- Removable top of a crawling robot's head. It carries two radio modules and both antennas.
- Datum: x forward from the first joint's axis, z up from the centre line.
- Lower half: seam at z = −2, outside 66 mm wide from x = 58 to 157, then a nose 46 mm wide to x = 179. Lips 1.2 mm thick stand 2 mm above the seam from x = 89 to 137, 0.3 mm inside the side walls. Its spigot, 42 mm wide, stands in the rear wall from x = 56 to 60.4 and up to z = 21.5; three cables of up to 2.4 mm pass beside it at y = 23, within 4 mm of z = 0.
- M3 screws come up through it at x = 80 and 146, y = ±27.5, and reach 4 mm past the seam.
- Radio modules hang with their upper faces at z = 20; tapping screws 2.2 × 6.5 mm through 1.6 mm boards at x = 92 and 130, y = ±16.
- Camera board 32 × 32 × 1.6 mm at x = 158, lens on the centre line, its hood 18 mm across.
- Sensor 8 × 8 × 1 mm at x = 172.6, z = 13.5, looking ahead, with a horn 5.4 mm across and 3 mm long in front.
- Whip antenna, 2 mm, stands on the nose at x = 166; a film antenna of 38 × 10 mm needs a flat inner wall.
- Room: 44 mm round the centre line. Five a year.

An antenna inside the head rules out metal, so the cover is ABS. It is printed on its crown, with walls of 2.4 mm, and with support under the nose, whose top lies 7 mm off the plate.

The roof stands 28 mm above the centre line, and the rounded corners lie within the 44 mm limit. Four posts, 6 mm across, hang from it and end at z = 20, where the radio modules sit. Their pilot holes are 5.6 mm deep for the 4.9 mm of screw that passes the board, and stop at the roof's inner face.

Brass inserts in four columns take the screws from below, so the cover can be opened often without wearing out plastic threads. The columns are 9 mm across and joined to the side walls.

Grooves hold the upper part of the camera board and the sensor. The front wall has the larger part of the 19 mm lens opening and a 3 mm slit above it for the sensor. A 2.3 mm hole takes the whip, and the flat side wall takes the film antenna.

The model, in FreeCAD:

```python
"""Head cover."""

import math
import FreeCAD as App
import Part
from FreeCAD import Vector

FACE_X = 56  # link-to-link face
INSERT_D = 4
INSERT_DEPTH = 6
WALL = 2.4
PLAY = 0.3
LEAD_IN = 0.4
OVERLAP = 1  # columns and camera ribs run half of this into the wall; posts stop this far short of the roof's outer face
ARM_T = 2.5
ARM_GAP = 49
FLANGE_SPAN = 43
FLANGE_L = 42
CRADLE_W = 42
NOTCH_D = 3
HEAD_REAR, HEAD_FRONT, HEAD_W, HEAD_H, HEAD_R, HEAD_EDGE = 58, 157, 66, 56, 4, 3.5
NOSE_FRONT, NOSE_W, NOSE_H, NOSE_R, NOSE_EDGE, NOSE_ROOT = 179, 46, 42, 12, 5, 2
SEAM_Z = -2
EYE_D, SLIT_W, SLIT_L = 19, 3, 30
WHIP_X = 166
WHIP_HOLE = 2.3
WAY_W = 16
COLUMN_XS = (80, 146)
COLUMN_Y = 27.5
COLUMN_D = 9
CAMERA_X, CAMERA_SIZE, CAMERA_GRIP = 158, 32, 2.5
SONAR_SIZE, SONAR_T, SONAR_D, SONAR_L, SONAR_GRIP = 8, 1, 5.4, 3, 1.2  # one behind the slit above the eye, one behind that below
PCB_T = 1.6
POST_D = 6
PILOT_HOLE = 1.7
PILOT_DEPTH = 5.6
RADIO_X = 92
VIDEO_X = 130
MODULE_Z = 20
MODULE_EARS = 32
RIB_T = 2
ARM_OUT = ARM_GAP / 2 + ARM_T
NOTCH_FLOOR = CRADLE_W / 2 - NOTCH_D
SONAR_X, SONAR_Z = NOSE_FRONT - WALL - SONAR_L - SONAR_T, (SLIT_L - SLIT_W) / 2


def block(xs, ys, zs):
    """A box between two values of each coordinate."""
    spans = [sorted(span) for span in (xs, ys, zs)]
    return Part.makeBox(*[b - a for a, b in spans], Vector(*[a for a, _ in spans]))


def both(width):
    return -width / 2, width / 2


def around(centre, width):
    return centre - width / 2, centre + width / 2


def led_in_hole(d, depth, mouth):
    """A hole with a chamfered mouth, going up from the mouth."""
    hole = Part.makeCylinder(d / 2, depth, mouth)
    return hole.fuse(Part.makeCone(d / 2 + LEAD_IN, d / 2, LEAD_IN, mouth))


COLUMNS = [(x, y) for x in COLUMN_XS for y in (COLUMN_Y, -COLUMN_Y)]
COVER_POSTS = [(x, y, MODULE_Z) for x in (RADIO_X, VIDEO_X) for y in both(MODULE_EARS)]


def head_body(inset):
    """The head's skin, or with an inset the room inside it."""
    body = block((HEAD_REAR + inset, HEAD_FRONT - inset), both(HEAD_W - 2 * inset), both(HEAD_H - 2 * inset))
    body = body.makeFillet(HEAD_R - inset, [e for e in body.Edges if e.BoundBox.XLength > 1])
    front = [e for e in body.Edges if e.CenterOfMass.x > HEAD_FRONT - inset - 0.01]
    body = body.makeFillet(HEAD_EDGE - inset, front)

    nose = block(around(HEAD_FRONT, 2 * (NOSE_FRONT - HEAD_FRONT - inset)), both(NOSE_W - 2 * inset), both(NOSE_H - 2 * inset))
    nose = nose.makeFillet(NOSE_R - inset, [e for e in nose.Edges if e.BoundBox.ZLength > 1])
    rims = [e for e in nose.Edges if abs(e.CenterOfMass.z) > NOSE_H / 2 - inset - 0.01]
    nose = nose.makeFillet(NOSE_EDGE - inset, rims)

    body = body.fuse(nose).removeSplitter()
    if not inset:
        root = [
            e for e in body.Edges
            if abs(e.CenterOfMass.x - HEAD_FRONT) < 0.01
            and abs(e.CenterOfMass.y) < NOSE_W / 2 + 0.01
            and abs(e.CenterOfMass.z) < NOSE_H / 2 + 0.01
        ]
        body = body.makeFillet(NOSE_ROOT, root)
    return body


def column(x, y):
    """A screw column, round towards the room and joined to the side wall."""
    r = COLUMN_D / 2
    height = HEAD_H - 2 * WALL + OVERLAP
    z = -height / 2
    wall = math.copysign(HEAD_W / 2 - WALL + OVERLAP / 2, y)
    start, end = Vector(x - r, y, z), Vector(x + r, y, z)
    arc = Part.Arc(start, Vector(x, y - math.copysign(r, y), z), end).toShape()
    sides = Part.makePolygon([end, Vector(x + r, wall, z), Vector(x - r, wall, z), start])
    return Part.Face(Part.Wire([arc] + sides.Edges)).extrude(Vector(0, 0, height))


def slit():
    """The upright slit through the nose's front wall."""
    x, r, z = NOSE_FRONT - WALL, SLIT_W / 2, (SLIT_L - SLIT_W) / 2
    a, b = Vector(x, r, -z), Vector(x, r, z)
    c, d = Vector(x, -r, z), Vector(x, -r, -z)
    outline = Part.Wire([
        Part.LineSegment(a, b).toShape(),
        Part.Arc(b, Vector(x, 0, z + r), c).toShape(),
        Part.LineSegment(c, d).toShape(),
        Part.Arc(d, Vector(x, 0, -z - r), a).toShape(),
    ])
    return Part.Face(outline).extrude(Vector(WALL, 0, 0))


def head_hollow():
    """What shell and cover share: wall, screw columns, the grooves of camera and ultrasonic sensors, and the eye."""
    # removeSplitter turns a closed cavity inside out, so faces are merged only once the head is split
    hollow = head_body(0).cut(head_body(WALL))
    for x, y in COLUMNS:
        hollow = hollow.fuse(column(x, y))
    for y in (1, -1):
        hollow = hollow.fuse(block((CAMERA_X - RIB_T, CAMERA_X + PCB_T + RIB_T), (y * (CAMERA_SIZE / 2 - CAMERA_GRIP), y * (NOSE_W - 2 * WALL + OVERLAP) / 2), both(NOSE_H - 2 * WALL + OVERLAP)))
    room = both(CAMERA_SIZE + PLAY)
    hollow = hollow.cut(block(around(CAMERA_X + PCB_T / 2, PCB_T + PLAY), room, room))
    for z in (1, -1):
        wall, mouth, floor = NOSE_FRONT - WALL, z * (EYE_D / 2 + PLAY), z * (SONAR_Z + SONAR_SIZE / 2)
        hollow = hollow.fuse(block((SONAR_X - RIB_T, wall), both(SONAR_SIZE + 2 * RIB_T), (mouth, z * (NOSE_H / 2 - WALL))))
        hollow = hollow.cut(block(around(SONAR_X + SONAR_T / 2, SONAR_T + PLAY), both(SONAR_SIZE + PLAY), (mouth, floor)))
        hollow = hollow.cut(block((SONAR_X - RIB_T, wall), both(SONAR_SIZE - 2 * SONAR_GRIP + PLAY), (mouth, z * (SONAR_Z + SONAR_D / 2 + PLAY))))
    eye = Part.makeCylinder(EYE_D / 2, WALL, Vector(NOSE_FRONT - WALL, 0, 0), Vector(1, 0, 0))
    return hollow.cut(eye).cut(slit())


def head_cable_way():
    return block((FACE_X, HEAD_REAR + WALL), (NOTCH_FLOOR, ARM_OUT), both(WAY_W))


cover = head_hollow().common(block((FACE_X, NOSE_FRONT + 10), both(2 * HEAD_W), (SEAM_Z, HEAD_H))).removeSplitter()
cover = cover.cut(block((HEAD_REAR, HEAD_REAR + WALL), both(FLANGE_L + PLAY), (SEAM_Z, (FLANGE_SPAN + PLAY) / 2)))
cover = cover.cut(head_cable_way())
for post in COVER_POSTS:
    cover = cover.fuse(Part.makeCylinder(POST_D / 2, HEAD_H / 2 - OVERLAP - MODULE_Z, Vector(*post)))
cover = cover.removeSplitter()
for post in COVER_POSTS:
    cover = cover.cut(Part.makeCylinder(PILOT_HOLE / 2, PILOT_DEPTH, Vector(*post)))
for x, y in COLUMNS:
    cover = cover.cut(led_in_hole(INSERT_D, INSERT_DEPTH, Vector(x, y, SEAM_Z)))
cover = cover.cut(Part.makeCylinder(WHIP_HOLE / 2, 2 * WALL, Vector(WHIP_X, 0, NOSE_H / 2 - 2 * WALL)))

result = cover.removeSplitter()
Part.show(result)
```
